Datum: the drone's vertical axis, z = 0 at the underside of four 16 mm brace tubes that meet there in a cross.
- Job: hangs two obstacle radars, one looking forward and one back.
- Braces: 4.5 mm holes for M4 bolts at (±20.1, ±22.2) and (±44.3, ±48.9).
- Radars: 170 g each, flat backs at y = ±83, centres at z = −52. M4 threads at x = ±35, z = −39 and −61.
- Each radar's plug stands on its top edge, within x = ±17.
- Vibration in hover: 52 Hz from the rotors and 103 Hz from their blades. The radars must not resonate with either.
- Spray, mud and rain. 500 a year.

Vibration settles the thickness. Each radar hangs on two tabs 18 mm wide, with its centre 52 mm below the plate's top. In 3 mm aluminium the two tabs alone give 121 N/mm, which would put a 170 g radar at about 134 Hz. But the plate's arms bend too, over the 32 mm from the outer bolts to the tabs, and add nearly twice the tabs' own give (52² × 32 against 52³ / 3). That leaves about 43 N/mm and 80 Hz.

So 3 mm would miss the need: the radars would stand some 23 Hz below the blades' 103 Hz, and the blades would pass through their resonance at every start and stop. The sheet is therefore 6 mm thick, which makes it eight times as stiff. The same sum then gives about 340 N/mm and 225 Hz, above the blades' 140 Hz at top speed too. The arms and tabs have no lightening holes, as these would lie close to the bends. The piece weighs about 220 g, twice as much as in 3 mm. The thicker sheet takes M4 x 30 bolts at the braces and M4 x 12 screws at the radars. The radars' depth and the braces' own give lower these figures, so this is to be tested.

The piece is one flat X under the braces, with eight bolt holes and four tabs bent down square. The tabs reach 69 mm below the braces and stand 26 to 44 mm off centre, so they pass the plugs by 9 mm. The plate narrows at its waist and has a slot in the middle.

At 500 a year it is laser-cut and bent, then anodised. The sheet is aluminium 5052 in the soft O temper, which takes the bends' inner radius of 6 mm. The harder H32 is no stiffer, and would want about 9 mm in this thickness.

The part in FreeCAD (millimetres):

```python
"""Radar carrier. z = 0 is the plate's underside; the brief's datum is the plate's top, at z = PLATE_T."""

import math
import FreeCAD as App
import Part
from FreeCAD import Vector

CLEAR = {3: 3.4, 4: 4.5, 5: 5.5}  # clearance holes
LEG_D = 20
BRACE_D = 16
SKID_X = 287
SKID_Y = 301
KNEE_X = 157
KNEE_Y = 206
KNEE_Z = 573
CROSS_Z = 197
CROSS_BOLTS = (30, 66)
PLATE_T = 6  # in 3 mm the radars would stand at 80 Hz, below the blades' 103 Hz
RADAR_Y = 83
RADAR_SCREW_X = 35
RADAR_SCREW_Z = (128, 150)


def both_sides(half):
    """A closed outline from its right half."""
    return [*half, *[(-x, y) for x, y in reversed(half) if x]]


def leg_point(z):
    """On the axis of the leg at +x, +y."""
    foot, knee = Vector(SKID_X, SKID_Y, LEG_D / 2), Vector(KNEE_X, KNEE_Y, KNEE_Z)
    return foot + (knee - foot) * ((z - foot.z) / (knee.z - foot.z))


CROSS_AT = leg_point(CROSS_Z)
CROSS_ANGLE = math.degrees(math.atan2(CROSS_AT.y, CROSS_AT.x))
CROSS_ANGLES = (CROSS_ANGLE, 180 - CROSS_ANGLE, 180 + CROSS_ANGLE, -CROSS_ANGLE)
CROSS_HOLES = [(r * math.cos(math.radians(a)), r * math.sin(math.radians(a))) for a in CROSS_ANGLES for r in CROSS_BOLTS]
RADAR_PLATE_TOP = CROSS_Z - BRACE_D / 2

t = PLATE_T
bend_y = RADAR_Y - 2 * t  # where the bends start
inner, outer = RADAR_SCREW_X - 9, RADAR_SCREW_X + 9
tip = RADAR_SCREW_Z[0] - 8 - RADAR_PLATE_TOP + t


def radar_flange(x, s):
    """A bend and its flange, centred on x, at the +y or -y side; the inner radius is one thickness."""
    def point(y, z):
        return Vector(x - 9, s * y, z)

    def on_bend(r):
        d = r * math.sqrt(0.5)
        return point(bend_y + d, -t + d)

    section = Part.Wire([
        Part.Arc(point(bend_y, t), on_bend(2 * t), point(RADAR_Y, -t)).toShape(),
        Part.LineSegment(point(RADAR_Y, -t), point(RADAR_Y, tip)).toShape(),
        Part.LineSegment(point(RADAR_Y, tip), point(RADAR_Y - t, tip)).toShape(),
        Part.LineSegment(point(RADAR_Y - t, tip), point(RADAR_Y - t, -t)).toShape(),
        Part.Arc(point(RADAR_Y - t, -t), on_bend(t), point(bend_y, 0)).toShape(),
        Part.LineSegment(point(bend_y, 0), point(bend_y, t)).toShape(),
    ])
    return Part.Face(section).extrude(Vector(outer - inner, 0, 0))


# plate and flanges
quarter = [(inner, 44), (inner, bend_y), (outer, bend_y), (outer, 64), (54, 56), (54, 42), (34, 14)]
points = [Vector(x, y, 0) for x, y in both_sides([*quarter, *[(x, -y) for x, y in reversed(quarter)]])]
plate = Part.Face(Part.makePolygon(points + points[:1])).extrude(Vector(0, 0, t))
flanges = [radar_flange(x, s) for x in (-RADAR_SCREW_X, RADAR_SCREW_X) for s in (-1, 1)]
sheet = plate.multiFuse(flanges).removeSplitter()

# the outline's corners are the only edges as long as the sheet is thick
sheet = sheet.makeFillet(3, [e for e in sheet.Edges if abs(e.Length - t) < 1e-4])

# slot, 56 x 22
slot = Part.Wire([
    Part.LineSegment(Vector(11, -17, -1), Vector(11, 17, -1)).toShape(),
    Part.Arc(Vector(11, 17, -1), Vector(0, 28, -1), Vector(-11, 17, -1)).toShape(),
    Part.LineSegment(Vector(-11, 17, -1), Vector(-11, -17, -1)).toShape(),
    Part.Arc(Vector(-11, -17, -1), Vector(0, -28, -1), Vector(11, -17, -1)).toShape(),
])
cutters = [Part.Face(slot).extrude(Vector(0, 0, t + 2))]

# screw holes; each radar hole runs through both flanges
for x, y in CROSS_HOLES:
    cutters.append(Part.makeCylinder(CLEAR[4] / 2, t + 2, Vector(x, y, -1)))
for x in (-RADAR_SCREW_X, RADAR_SCREW_X):
    for z in RADAR_SCREW_Z:
        start = Vector(x, -RADAR_Y - 1, z - RADAR_PLATE_TOP + t)
        cutters.append(Part.makeCylinder(CLEAR[4] / 2, 2 * RADAR_Y + 2, start, Vector(0, 1, 0)))

result = sheet.cut(cutters)
Part.show(result)
```
